- Body of a limit switch: bolts to a machine and carries head, contact block and cover.
- Datum: mounting face z 0, centre of the mounting holes; +y toward the head. At most 32 mm wide.
- Machine: holes on 21 x 56, for M4 cap screws from the front or M5 from behind.
- Head: seats at y 32. On an axis at z 10.2 it has a 14.2 spigot, 0.8 long, over a seal squeezed to 0.9. Four M2 screws on a 13.2 square.
- A 4 mm plunger slides 2.4 on that axis and meets the block's rod at y 23.5.
- Block: y -11.7 to 21, underside z 6.5; M2 screws (±7, 18.3), dowel 2.5 at (0, -7.5).
- Cover: gasket gap 0.8; seam z 6, rising at 45° to z 20.3 at y 24.7, with a 13 mm radius on the base where the rise begins. M3 screws (±10.5, -20.6), (0, 28).
- M3 earth screw at (0, -14.9).
- Lever load 1.2 N m; IP65; 200,000 a year.

Fourteen threads, a sliding guide and an earth point call for metal, and 200,000 a year pays for a die. So this is an aluminium die casting, drilled and tapped in a jig, then painted with threads, guide and earth boss masked.

- The mounting holes are 4.2 mm. That passes an M4 screw and is also the tapping size for M5, so one hole serves both. The M5 thread is 10 mm deep at the head and runs through the 7.4 mm ledge at the cable end.
- The underside is relieved by 0.4 mm between its ends, so the base stands on two end pads.
- Three raised spacers, 0.8 mm high, stop the cover and set the gasket's squeeze.
- The plunger's guide is reamed and about 6.4 mm long. A rounded bay in the room's end wall lets the rod reach it.
- The block stands on three cast seats.
- A fence beside the earth boss keeps wire and washers from turning.
- Both ends are cored from behind to avoid thick lumps.

The model, in CadQuery:

```python
"""Base."""

from math import radians, tan
import cadquery as cq

DRAFT = 1
CORE_DRAFT = 2
DRILL_POINT = tan(radians(31))
BASE_W, BASE_L, BASE_H = 28.5, 64, 20.3
MOUNT_X, MOUNT_Y, MOUNT_D, MOUNT_TAP = 21, 56, 4.2, 10
LEDGE_H, LEDGE_Y, RELIEF = 7.4, -24.5, 0.4
SEAM_Z, SEAM_Y, SEAM_R = 6, 24.7, 13
GASKET_GAP = 0.8
SPACER_D, COLUMN_W = 4.8, 7.4
FLOOR_Z, ROOM_W, ROOM_L, BAY_R, BAY_Y = 1.8, 24, 44.6, 6, 23.7
COVER_H = 25
COVER_L = 48.2
COVER_SCREWS = [(-MOUNT_X / 2, -20.6), (MOUNT_X / 2, -20.6)]
TONGUE_SCREW = (0, MOUNT_Y / 2)
SPACERS = [(*at, SEAM_Z + GASKET_GAP) for at in COVER_SCREWS] + [(*TONGUE_SCREW, BASE_H + GASKET_GAP)]
AXIS_Z = 10.2
HEAD_SEAT = cq.Plane(origin=(0, BASE_L / 2, AXIS_Z), xDir=(1, 0, 0), normal=(0, 1, 0))
GUIDE_D = 4
GUIDE_L = 9
HEAD_HOLLOW = (27.2, 8, 4, 6.5)  # y, width, length and depth
LEDGE_HOLLOW = (-27.7, 12.5, 5, 4.9)
EARTH, EARTH_Z, FENCE_T, FENCE_H = (0, -14.9), 7.4, 1.2, 2.6
EARTH_DEEP, TONGUE_DEEP, BLOCK_DEEP, HEAD_DEEP, RUN_OUT = 4.6, 6.3, 4.1, 5.7, 0.6  # tapped depths, and the drill beyond them
HEAD_SCREWS = 13.2
SPIGOT_D = 14.2
SPIGOT_H = 0.8
SEAL_GAP = 0.9
CASE_BACK = -11.7
CASE_FOOT = -3.7
BLOCK_SCREWS = [(-7, 18.3), (7, 18.3)]
DOWEL, DOWEL_D, DOWEL_DEEP = (0, -7.5), 2.5, 2.2
TERMINAL_W = 6
SEAT_Z = AXIS_Z + CASE_FOOT


def above_seam():
    """All that lies above the base's rim."""
    foot = SEAM_Y - BASE_H + SEAM_Z
    return (
        cq.Workplane("YZ")
        .polyline([(LEDGE_Y, SEAM_Z), (foot, SEAM_Z), (SEAM_Y, BASE_H),
                   (BASE_L, BASE_H), (BASE_L, 2 * COVER_H), (LEDGE_Y, 2 * COVER_H)])
        .close()
        .extrude(BASE_W, both=True)
        .edges("|X")
        .edges(cq.selectors.NearestToPointSelector((0, foot, SEAM_Z)))
        .fillet(SEAM_R)
    )


def room():
    """Plan of the wiring room, with a column in each corner at the cable end."""
    inner_y = COVER_SCREWS[0][1] + COLUMN_W / 2
    return (
        cq.Sketch()
        .rect(ROOM_W, ROOM_L)
        .push(COVER_SCREWS)
        .rect(COLUMN_W, COLUMN_W, mode="s")
        .reset()
        .vertices(cq.selectors.BoxSelector((-8, inner_y - 0.1, -1), (8, inner_y + 0.1, 1)))
        .fillet(2.8)
        .reset()
        .vertices("<Y or <X or >X")
        .fillet(0.8)
        .reset()
    )


def rounded(width, length, radius):
    """A rectangle with rounded corners."""
    return cq.Sketch().rect(width, length).vertices().fillet(radius).reset()


def tapped(d, pitch, depth):
    """A blind ISO metric thread below z = 0, with the tap drill's run-out and point."""
    r, end = (d - pitch) / 2, -depth - RUN_OUT
    return (
        cq.Workplane("XZ")
        .polyline([(0, 0), (0, end - r * DRILL_POINT), (r, end), (r, -depth), (d / 2, -depth), (d / 2, 0)])
        .close()
        .revolve(360, (0, 0), (0, 1))
        .val()
    )


base = (
    cq.Workplane(origin=(0, 1, 0))
    .rect(BASE_W, BASE_L + 2)
    .extrude(BASE_H, taper=DRAFT)
    .cut(cq.Workplane().box(2 * BASE_W, BASE_L, 4 * BASE_H).translate((0, BASE_L, 0)))
    .edges("not #Z")
    .fillet(1.8)
    .cut(above_seam())
    .cut(
        cq.Workplane(origin=(0, LEDGE_Y - BASE_W / 2, LEDGE_H))
        .box(BASE_W, BASE_W, BASE_H, centered=(True, True, False))
    )
    .cut(cq.Workplane().box(2 * BASE_W, COVER_L, 2 * RELIEF))
)

plan = (
    room()
    .push([(0, BAY_Y - BAY_R)])  # a bay lets the push rod down to the plunger
    .circle(BAY_R)
    .reset()
    .clean()
    .vertices(cq.selectors.BoxSelector((-BAY_R, ROOM_L / 2 - 0.1, -1), (BAY_R, ROOM_L / 2 + 0.1, 1)))
    .fillet(1)
    .reset()
)
base = (
    base.cut(cq.Workplane(origin=(0, 0, FLOOR_Z)).placeSketch(plan).extrude(BASE_H, taper=-1.5))
    .faces("|Z")
    .faces(cq.selectors.BoxSelector((-BASE_W, -BASE_L, 1), (BASE_W, BASE_L, 2)))
    .edges()
    .fillet(0.8)
)

# three seats for the switch block
base = base.union(
    cq.Workplane(origin=(0, 0, SEAT_Z))
    .pushPoints([(x, y + 2.5) for x, y in BLOCK_SCREWS])
    .slot2D(10, 5, 90)
    .extrude(FLOOR_Z - SEAT_Z, taper=-CORE_DRAFT)
).union(
    cq.Workplane(origin=(0, CASE_BACK, SEAT_Z))
    .slot2D(2 * (DOWEL[1] - CASE_BACK) + 5, 5, 90)
    .extrude(FLOOR_Z - SEAT_Z, taper=-CORE_DRAFT)
)

# earth boss
base = base.union(
    cq.Workplane(origin=(0, EARTH[1] - 0.5, EARTH_Z))
    .placeSketch(rounded(TERMINAL_W + 0.4, TERMINAL_W + 1, 0.5))
    .extrude(FLOOR_Z - EARTH_Z, taper=-CORE_DRAFT)
)

# this fence and the block's wall trap wire and washers
base = base.union(
    cq.Workplane(origin=(0, EARTH[1] - (TERMINAL_W + FENCE_T) / 2 - 0.25, EARTH_Z + FENCE_H))
    .placeSketch(rounded(TERMINAL_W + 2, FENCE_T, 0.5))
    .extrude(FLOOR_Z - EARTH_Z - FENCE_H, taper=-CORE_DRAFT)
)

# the cover is screwed down on three spacers, which set the gasket's squeeze
for at in SPACERS:
    base = base.union(cq.Workplane(origin=at).circle(SPACER_D / 2).extrude(-GASKET_GAP))

# both ends are cored from behind
for y, width, length, depth in (HEAD_HOLLOW, LEDGE_HOLLOW):
    base = base.cut(
        cq.Workplane(origin=(0, y, 0))
        .placeSketch(rounded(width, length, 1.5))
        .extrude(depth, taper=3)
        .faces(">Z")
        .edges()
        .fillet(0.8)
    )

# plunger guide, and the seat of sealing cap and spigot
base = (
    base.copyWorkplane(cq.Workplane(HEAD_SEAT))
    .pushPoints([(0, 0)])
    .cboreHole(GUIDE_D, SPIGOT_D + 0.2, SPIGOT_H + SEAL_GAP, GUIDE_L)
)

# for ISO 4762 M4 from the front, or ISO M5 from behind
base = (
    base.copyWorkplane(cq.Workplane(origin=(0, 0, BASE_H)))
    .pushPoints([(-MOUNT_X / 2, MOUNT_Y / 2), (MOUNT_X / 2, MOUNT_Y / 2)])
    .cskHole(MOUNT_D, 5, 90)
    .cut(cq.Workplane().rarray(MOUNT_X, MOUNT_Y, 2, 2).circle(2.5).extrude(MOUNT_TAP))
)

base = base.cut(cq.Workplane().pushPoints(COVER_SCREWS).circle(1.5).extrude(BASE_H))
for at, depth in ((SPACERS[-1], TONGUE_DEEP), ((*EARTH, EARTH_Z), EARTH_DEEP)):
    base = base.cut(tapped(3, 0.5, depth).translate(cq.Vector(*at)))
for x, y in BLOCK_SCREWS:
    base = base.cut(tapped(2, 0.4, BLOCK_DEEP).translate(cq.Vector(x, y, SEAT_Z)))
base = base.cut(cq.Workplane(origin=(*DOWEL, SEAT_Z)).circle(DOWEL_D / 2).extrude(-DOWEL_DEEP))
base = base.cut(
    cq.Workplane(HEAD_SEAT)
    .rarray(HEAD_SCREWS, HEAD_SCREWS, 2, 2)
    .eachpoint(lambda loc: tapped(2, 0.4, HEAD_DEEP).moved(loc), True)
)

result = base
```
